Design the seat for the battery of a small tracked rover. Five a year.

The battery is 230 mm long, 330 wide and 200 high, weighs 19 kg, and has edges rounded to 4 mm. It is lifted in and out from above. Datum is the battery's centre, x rearward, y across.

Below are two steel cross tubes, 30 mm wide, centred at x = -100 and x = 60. Their tops are level and 30 mm above the hull floor. Two hold-down straps pass over the battery at x = -45 and x = 27. Each ends in a foot with a hole for an M8 screw at y = ±184, put in from above.

The rover climbs and descends 30 degrees and takes 2 g bumps. The straps hold the battery down and sideways; the seat must stop it from sliding fore and aft. The hull is welded steel, coated afterwards.

On 30 degrees the battery pushes fore or aft with 19 x 9.81 x 0.5 = 93 N, and a 2 g bump that way adds 19 x 9.81 x 2 = 373 N. Even if all 466 N bear on the top edge of one lip, 28 mm above the floor, they bend the 330 mm of it behind the battery with 466 x 28 / (330 x 2² / 6) = 59 MPa, and S235 yields at 235 MPa. So a low lip at each end is enough. The seat is one piece of 2 mm S235, laser-cut, with two bends. It welds straight to the tubes.

The lips are 30 mm high over the bend and stand 232 mm apart inside, which leaves 1 mm at each end of the battery. Their inside radius of 2 mm clears its 4 mm edges. The sides stay open, as the straps hold it there.

The floor is 400 mm wide, so that the strap feet land on it. Four 10.5 mm holes take M8 weld nuts from below, between the tubes. A window of 120 x 300 mm, also between the tubes, takes out nearly 0.6 kg.

The model, in FreeCAD:

```python
"""Battery tray.

x and y run from the battery's centre, z up from the tray's underside, which lies on the tubes.
BATTERY_X and STRAP_X are places along the rover; only their differences count here.
"""

import math
import FreeCAD as App
import Part
from FreeCAD import Vector

WELD_NUT_HOLE = 10.5
SHEET = 2
BATTERY, BATTERY_X = (230, 330, 200), 685
TRAY_HALF = 200
TRAY_LIP = 30
STRAP_X = (640, 712)
STRAP_BOLT_OUT = 184


def bend(x, side, radius):
    """A quarter turn in the tray's end plane, from the floor at x up to the lip on that side."""
    z = 2 * SHEET
    c = radius * math.sqrt(0.5)
    return Part.Arc(
        Vector(side * x, -TRAY_HALF, z - radius),
        Vector(side * (x + c), -TRAY_HALF, z - c),
        Vector(side * (x + radius), -TRAY_HALF, z),
    ).toShape()


def lip(x, side):
    """The straight part of a lip's section, above its bend."""
    outer, inner = side * (x + 2 * SHEET), side * (x + SHEET)
    points = [(outer, 2 * SHEET), (outer, TRAY_LIP), (inner, TRAY_LIP), (inner, 2 * SHEET)]
    return Part.makePolygon([Vector(px, -TRAY_HALF, pz) for px, pz in points]).Edges


def make_battery_tray():
    half = BATTERY[0] / 2 + 1 - SHEET

    # folded sheet, drawn as its section and extruded along y
    edges = [Part.makeLine(Vector(-half, -TRAY_HALF, 0), Vector(half, -TRAY_HALF, 0))]
    edges += [bend(half, 1, 2 * SHEET), *lip(half, 1), bend(half, 1, SHEET)]
    edges += [Part.makeLine(Vector(half, -TRAY_HALF, SHEET), Vector(-half, -TRAY_HALF, SHEET))]
    edges += [bend(half, -1, SHEET), *reversed(lip(half, -1)), bend(half, -1, 2 * SHEET)]
    tray = Part.Face(Part.Wire(edges)).extrude(Vector(0, 2 * TRAY_HALF, 0))

    # window in the floor
    window = Part.makeBox(120, 300, SHEET, Vector(-80, -150, 0))
    corners = [e for e in window.Edges if abs(e.Vertexes[0].Z - e.Vertexes[1].Z) > SHEET / 2]
    window = window.makeFillet(15, corners)

    holes = [
        Part.makeCylinder(WELD_NUT_HOLE / 2, SHEET, Vector(x - BATTERY_X, s * STRAP_BOLT_OUT, 0))
        for x in STRAP_X
        for s in (-1, 1)
    ]
    return tray.cut([window] + holes)


result = make_battery_tray()
Part.show(result)
```
